Ground crews tie our target aeroplane down by a single point on the side of its steel fuel tank. Please design the eye for it. It stands on a round steel doubler, 50 mm across and 2 mm thick, already welded to the tank's upright side. The tether ends in a shackle with an 8 mm pin.

Take the worst case as the whole aeroplane hanging on the tether: 160 kg, or 1.6 kN. The pull may come from any direction, including along the fuselage and square to the eye's flat. The eye stays on in flight and stands in rain and salt air, under the airframe's paint. We build 1,500 aeroplanes a year, with one eye each.

A pull square to the flat decides the thickness. The hole's centre is 13 mm above the doubler, so 1.6 kN bends the foot with 20.8 N m. The foot is 36 mm long and 5 mm thick, with a section modulus of 150 mm³: 139 MPa, against 355 for S355. At 3 mm it would be 385 MPa and would bend.

The hole is 10 mm, which gives the 8 mm shackle pin room to swing. The sides taper from 36 mm at the foot to the rounded top at 24 mm, which leaves 6 mm of metal above the hole. A pull straight out is then no concern.

It is one flat piece, laser cut with its hole and welded to the doubler all round the foot. The foot stays well inside the 50 mm disc, so there is room for the bead.

The part in CadQuery (millimetres):

```python
"""Tether lug."""

import cadquery as cq

LEVER = 5

lug = (
    cq.Workplane("XZ")
    .polyline([(-18, 0), (18, 0), (9, 24), (-9, 24)])
    .close()
    .extrude(LEVER / 2, both=True)
    .edges("|Y")
    .edges(">Z")
    .fillet(9)
    .faces("<Y")
    .workplane(origin=(0, 0, 13))
    .hole(2 * 5)
)

result = lug
```
